A dispenser's thumb stroke is passed to a toothed rack by one swinging pawl. The datum is its pivot pin; x points to the rack, z up.

- Pin: 2 mm. Cheeks stand at 1.6 mm on one side and 3.6 mm on the other, where a spring sits that urges the pawl to the rack. Carrier roof at z 4.2.
- Rack: face at x 3.9, level ledges 0.5 mm deep; the driven one is at z −12.3. Load 50 N.
- Before driving, the pawl slides inside a cup of 9.2 mm radius centred at x −6.8, clear of the rack. It comes out through a window 5.8 mm wide, whose upper edge must fold it back in. A return spring 8.3 mm across stands on the cup's axis; the folded pawl must clear it.
- Beside the window is a ledge, inner radius 8.4 mm, at z −12.15 as driving begins. If the rack is missing, the pawl must land there and hold 50 N; otherwise it must miss it.
- 10,000 a year.

A small hooked lever with wings, loaded on its tip, suits metal injection moulding in 420 stainless, hardened. The straight back gives it a face to sinter on.

The tip is at x 4.35, z −12.3, so it bites 0.45 mm into the rack. As it lies ahead of the pin, the load pulls it further in. The leg is about 1.6 mm thick at the knee and 3 mm wide. With 53 N acting 3.1 mm off its middle it sees about 140 MPa, far below what hardened 420 stands. The foot's upper side slopes, so the window's edge can fold it in. Folded, its heel passes the return spring by 0.1 to 0.2 mm.

Two wings widen the foot to 7.6 mm, more than the window. In a tooth they stay 0.55 mm inside the ledge. With no rack the pawl swings on about 7° until they touch the cup's wall, and then they stand over the ledge. A tail above the pin meets the roof after about 11°, which limits the swing during assembly.

The part in CadQuery (millimetres):

```python
"""Pawl. Drawn as it stands in a tooth; the upper edge of the cup's window folds it in by the sloped upper side of its foot, and its tail ends its swing."""

import cadquery as cq

CAM_LEDGE_R = 8.4
PAWL_X = 6.8
PAWL_WIDTH = 3
PAWL_EYE_R = 2.1
PIN_D = 2
PAWL_TIP, PAWL_KNEE, PAWL_HEEL, PAWL_TAIL = (4.35, -12.3), (0.8, -9.85), (-0.45, -11.65), (2.4, 3.8)
WING_HALF = 3.8
WING_HEIGHT = 1.6
WING_PLAY = 0.55

(x, z), (heel_x, heel_z) = PAWL_TIP, PAWL_HEEL
side = cq.Workplane("XZ", origin=(0, PAWL_WIDTH / 2, 0))
pawl = (
    side.polyline([PAWL_TIP, (x - 0.25, z + 0.4), PAWL_KNEE, (1.8, -2), PAWL_TAIL, (1.2, PAWL_TAIL[1]), (-2.2, 0.6), (heel_x - 0.1, heel_z)])
    .close()
    .extrude(PAWL_WIDTH)
    .edges("|Y")
    .edges(cq.selectors.NearestToPointSelector((PAWL_KNEE[0], 0, PAWL_KNEE[1])))
    .fillet(0.5)
    .union(side.circle(PAWL_EYE_R).extrude(PAWL_WIDTH))
    .cut(side.circle(PIN_D / 2 + 0.06).extrude(PAWL_WIDTH))
)

# With no rack in front of it, it swings on, and two wings land on the cup's ledge and block the thumb stroke
wings = (
    cq.Workplane("XY", origin=(heel_x, 0, heel_z))
    .box(PAWL_X, 2 * WING_HALF, WING_HEIGHT, centered=(False, True, False))
    .intersect(
        cq.Workplane("XY", origin=(-PAWL_X, 0, heel_z))
        .circle(CAM_LEDGE_R - WING_PLAY)
        .extrude(WING_HEIGHT)
    )
)

result = pawl.union(wings)
```
